A propeller in a pool robot blows 11.5 m³/h of water straight up through a 58.4 mm hole in the deck. Design the guard over that hole. A 12 mm test finger must not pass, and the jet should lose as little as possible.

Datum: the hole's axis and the deck's top face, z up, in mm. The deck is 2.5 thick. Two further holes, 6.8 across, lie at y ±36.5. A clamp ring comes up from below; its ears meet your part at z −5.5 and take 2.9 mm thread-forming screws from underneath. The ears are 2.5 thick and the screws 9.5 long. The propeller's top is at z −22.

The jet pushes with about 4 N. The guard lies in the open on top of the robot, so it takes knocks, sun and chlorine. We build 30,000 robots a year, one guard each.

The finger sets the gaps and the flow sets how thin the bars may be. Six spokes 1.8 mm wide join a hub to the ring, and a hoop of 16.7 mm inner radius halves the openings. The widest gap, from hub to hoop, is then 10.7 mm; without the hoop a 17 mm rod would pass between two spokes, and so would a finger. About four fifths of the 57.4 mm bore stays open.

The bars are 2.9 mm deep and lie below the ring's top edge, so the ring takes the knocks. It stands 6 mm above the deck with sloping sides, and is hollow underneath to avoid a thick section that would sink.

Two bosses reach through the deck to the clamp, with blind screw holes 7.6 mm deep, so no screw shows from above. Moulded ASA suits the sun and the volume. The tool's halves meet between the bars, which need no slides. Upright, the sides of the bars and both sides of the bore's wall would drag on the steel, so they lean by 1°. The openings widen downward, and the tool's lower half forms them alone. That thins a bar by 0.1 mm at its lower edge; the gaps given here are those at the upper edge, where they are narrowest.

The part in FreeCAD (millimetres):

```python
"""Outlet grille. Dished ring with six spokes, a hoop and a hub.

The hole's axis is the z axis, and the deck's top face lies at z = 232 (DECK_Z), not at 0.
"""

import math
import FreeCAD as App
import Part
from FreeCAD import Vector

DRAFT = 0.6
SIDES = (1, -1)
PILOT = {2.2: 1.7, 2.9: 2.3, 3.5: 2.8, 4.2: 3.3}
BOSS = {2.2: 4.8, 2.9: 6.2, 3.5: 7.4, 4.2: 8.6}
DECK_Z = 232
OUTLET_AT, OUTLET_D = (0, -26), 58
OUTLET_SCREWS = [(0, OUTLET_AT[1] + s * 36.5) for s in SIDES]


def lean(length, draft=DRAFT):
    return abs(length) * math.tan(math.radians(draft))


def polar(r, angle):
    return r * math.cos(math.radians(angle)), r * math.sin(math.radians(angle))


def grown(points, by):
    """The convex, counterclockwise outline moved outward on every side."""
    corners = [Vector(*p[:2], 0) for p in points]
    out = []
    for k, (x, y, *radius) in enumerate(points):
        a = (corners[k] - corners[k - 1]).normalize()
        b = (corners[(k + 1) % len(points)] - corners[k]).normalize()
        move = Vector(a.y + b.y, -a.x - b.x, 0) * (by / (1 + a.dot(b)))
        out.append((x + move.x, y + move.y, *[e + by for e in radius]))
    return out


def sketch(points, w):
    """A closed wire at height w from corners (x, y) or (x, y, radius)."""
    corners, bends = [Vector(*p[:2], w) for p in points], []
    for k, (p, c) in enumerate(zip(points, corners)):
        if len(p) < 3:
            bends.append((c, None, c))
            continue
        a = (corners[k - 1] - c).normalize()
        b = (corners[(k + 1) % len(points)] - c).normalize()
        half = math.acos(a.dot(b)) / 2
        run = p[2] / math.tan(half)
        bends.append((c + a * run, c + (a + b).normalize() * (p[2] / math.sin(half) - p[2]), c + b * run))
    edges = []
    for (start, middle, end), following in zip(bends, bends[1:] + bends[:1]):
        if middle is not None:
            edges.append(Part.Arc(start, middle, end).toShape())
        if (following[0] - end).Length > 1e-5:
            edges.append(Part.LineSegment(end, following[0]).toShape())
    return Part.Wire(edges)


def blend(sections):
    """Lofts straight from one (outline, w) to the next."""
    return Part.makeLoft([sketch(o, w) for o, w in sections], True, True)


def pad(outline, w0, w1, draft):
    """Extrudes an outline from w0 to w1, narrowing toward w1."""
    return blend([(outline, w0), (grown(outline, -lean(w1 - w0, draft)), w1)])


def boss(place, d, w0, w1, draft=DRAFT):
    """Round post of diameter d at its tip w1, wider by the draft at its root w0."""
    return Part.makeCone(d / 2 + lean(w1 - w0, draft), d / 2, abs(w1 - w0), Vector(*place, w0), Vector(0, 0, w1 - w0))


def pilot(place, size, mouth, end):
    """Drafted hole for a thread-forming screw of that size, with the pilot's diameter at half its depth."""
    return boss(place, PILOT[size] - lean(end - mouth), mouth, end)


O = (0, 0)
GRILLE_FOOT_Z = DECK_Z - 5.5


def grille_oval(less):
    """Flat at front and rear, with bulging sides."""
    return grown([(s * x, s * y, r) for s in SIDES for x, y, r in ((22, -42, 15), (41, 0, 46), (22, 42, 15))], -less)


r, top, bars_z = OUTLET_D / 2, DECK_Z + 6, DECK_Z + 3.6
screws = [(0, y - OUTLET_AT[1]) for _, y in OUTLET_SCREWS]

body = blend([(grille_oval(0), DECK_Z), (grille_oval(0.3), DECK_Z + 1), (grille_oval(3.6), top - 0.5), (grille_oval(4.4), top)])
dish = blend([([(*polar(r / math.cos(math.pi / 6), a), r - 0.3) for a in range(-60, 300, 60)], bars_z), (grille_oval(5.8), top)])
body = body.cut(dish)
pocket = pad(grille_oval(2.2), DECK_Z, DECK_Z + 2.2, 25)
pocket = pocket.cut(boss(O, 2 * r + 4, DECK_Z + 3, DECK_Z, 1))
body = body.cut(pocket)

# Bore and openings widen downward by 1 degree a side, so that the tool's lower half alone forms them
body = body.cut(boss(O, 2 * r - 0.6, DECK_Z, bars_z, 1))
bar_low, bar_top, slim = bars_z - 3, bars_z - 0.1, lean(2.9, 1)
spoke = [(5, -0.9), (r + 0.5, -0.9), (r + 0.5, 0.9), (5, 0.9)]  # along its angle, and aside
spoke = pad(spoke, bar_top, bar_low, 1)
bars = [spoke.rotated(Vector(0, 0, 0), Vector(0, 0, 1), a) for a in range(30, 390, 60)]
for inner, outer in ((16.7, 18.5), (4, 6)):  # hoop and hub
    ring = Part.makeCone(outer - slim, outer, bar_top - bar_low, Vector(0, 0, bar_low))
    bars.append(ring.cut(Part.makeCone(inner + slim, inner, bar_top - bar_low, Vector(0, 0, bar_low))))
body = body.multiFuse(bars).removeSplitter()

body = body.multiFuse([boss(s, BOSS[2.9], DECK_Z + 2.5, GRILLE_FOOT_Z) for s in screws])
for s in screws:
    body = body.cut(pilot(s, 2.9, GRILLE_FOOT_Z, GRILLE_FOOT_Z + 7.6))

result = body.removeSplitter()
Part.show(result)
```
